- Front door of an indoor busway switch, IP20 without a gasket; it swings down for access to fuses.
- Datum: x from the centreline, y back from the door's outer face, z up from the box's lower end.
- Box: x ±141, rim at y 2; its top plate ends at z 318.3.
- Hinge: 240 long, axis y 18, z -10.5; its 1.5 mm leaf lies at z -8 to -6.5, from y 3.5 back.
- Latch: 2.28 mm plate at z 309.6 to 311.9, passing out at x -1 to 16.5. Its barb reaches x 20.5 outside, and it slides 5 mm left to release.
- A sprung bolt presses the inner face at x -24, z 315 with about 7 N.
- Release stud, 8 mm: x 33, z 282. Its catch's plate: x 10 and 94, z 297.5; x 94, z 263.
- Nameplate: 72 x 47 pattern round x -70, z 34. Earth stud, M4: x -56, z 34. Card strap: x -92, z 70.5 and 183.5.
- 2,000 a year.

With no gasket, overlap has to keep fingers out. So the door is a shallow pan: its 13 mm flanges reach 11 mm past the box's rim, with 1 mm free at each side and 1.5 mm above the top plate. The flanges also stiffen the 1.52 mm sheet. The pan hangs 9.5 mm below the box, where its lower flange gives the hinge leaf a flat seat for welding.

It is DC01, laser-cut, bent, and powder coated once the hinge is on.

The latch slot is 30 mm wide and runs out through the upper bend. Its right edge at x 17 gives the barb 3.5 mm of hold. When the latch slides 5 mm left, the barb ends at x 15.5 and passes through. The slot's left edge, at x -13, leaves whole sheet for the sprung bolt to press on.

The release stud turns in an 8.2 mm hole. This must be masked for coating: 0.06 to 0.1 mm of powder on its wall would take 0.12 to 0.2 mm of the 0.2 mm play, and the stud could bind. The earth stud sits under the nameplate, which hides it. Its 4 mm hole and the sheet round it, 10 mm across on both faces, must be masked too: powder would narrow the hole to 3.8 to 3.88 mm, too tight for the M4 stud, and would keep the earth lead's ring off bare metal.

The part in FreeCAD (millimetres):

```python
"""Door. Here z starts 34 mm (BOTTOM) below the box's lower end: take 34 off for the brief's z."""

import FreeCAD as App
import Part
from FreeCAD import Vector

SHEET = 1.52
PLATE = 2.28
PLAY = 0.2
CLEAR_4 = 4.5
WIDTH = 282
HEIGHT = 316
BOTTOM = 34
TOP = BOTTOM + HEIGHT
ROOF = TOP + PLATE
DOOR_HALF, DOOR_FLANGE = WIDTH / 2 + 1 + SHEET, 13
DOOR_LOW, DOOR_HIGH = BOTTOM - 9.5, ROOF + 1.5 + SHEET
SLOT_X, SLOT_Z = (-13, 17), TOP - 8.5
NAMEPLATE_PITCH = (72, 47)
NAMEPLATE_AT = (-70, BOTTOM + 34)
STRAP_AT, STRAP_PITCH = (-92, BOTTOM + 127), 113
DOOR_BOND = (-56, BOTTOM + 34)
RELEASE_X, RELEASE_Z = 33, BOTTOM + 282
CATCH_RIVETS = [(-23, 15.5), (61, 15.5), (61, -19)]  # from the release stud
RELEASE_D = 8

bend, tall, middle = 2 * SHEET, DOOR_HIGH - DOOR_LOW, (DOOR_LOW + DOOR_HIGH) / 2


def rounded(half, y, radius, length):
    """A block from y to the flange ends, with its two upright edges at y rounded."""
    block = Part.makeBox(2 * half, DOOR_FLANGE - y, length, Vector(-half, y, 0))
    edges = [e for e in block.Edges
             if abs(e.CenterOfMass.y - y) < 1e-6 and abs(abs(e.CenterOfMass.x) - half) < 1e-6]
    return block.makeFillet(radius, edges)


def fold(half, length):
    """Bent sheet: a channel along Z, half is half its outer width."""
    return rounded(half, 0, bend, length).cut(rounded(half - SHEET, SHEET, bend - SHEET, length))


def hole(x, z, radius):
    return Part.makeCylinder(radius, SHEET, Vector(x, 0, z), Vector(0, 1, 0))


sides = fold(DOOR_HALF, tall - 2 * bend)
sides.Placement = App.Placement(Vector(0, 0, DOOR_LOW + bend), App.Rotation())
ends = fold(tall / 2, 2 * (DOOR_HALF - bend))
ends.Placement = App.Placement(Vector(bend - DOOR_HALF, 0, middle), App.Rotation(Vector(0, 1, 0), 90))

# the flanges meet at the corners
gap = SHEET + PLAY
start = bend + 0.5
flanges = [
    Part.makeBox(SHEET, DOOR_FLANGE - start, tall - 2 * gap, Vector(x, start, DOOR_LOW + gap))
    for x in (-DOOR_HALF, DOOR_HALF - SHEET)
] + [
    Part.makeBox(2 * (DOOR_HALF - gap), DOOR_FLANGE - start, SHEET, Vector(gap - DOOR_HALF, start, z))
    for z in (DOOR_LOW, DOOR_HIGH - SHEET)
]
door = sides.multiFuse([ends] + flanges).removeSplitter()

# the latch slot runs through the bend
slot = Part.makeBox(SLOT_X[1] - SLOT_X[0], bend + 0.5, 20, Vector(SLOT_X[0], 0, SLOT_Z))
door = door.cut(slot)

holes = [hole(RELEASE_X, RELEASE_Z, (RELEASE_D + PLAY) / 2)]
holes += [hole(RELEASE_X + x, RELEASE_Z + z, 3.2 / 2) for x, z in CATCH_RIVETS]
holes += [
    hole(NAMEPLATE_AT[0] + i * NAMEPLATE_PITCH[0] / 2, NAMEPLATE_AT[1] + j * NAMEPLATE_PITCH[1] / 2, 2.7 / 2)
    for i in (-1, 1) for j in (-1, 1)
]
holes.append(hole(*DOOR_BOND, 2))
holes += [hole(STRAP_AT[0], STRAP_AT[1] + j * STRAP_PITCH / 2, CLEAR_4 / 2) for j in (-1, 1)]
door = door.cut(holes)

result = door.removeSplitter()
Part.show(result)
```
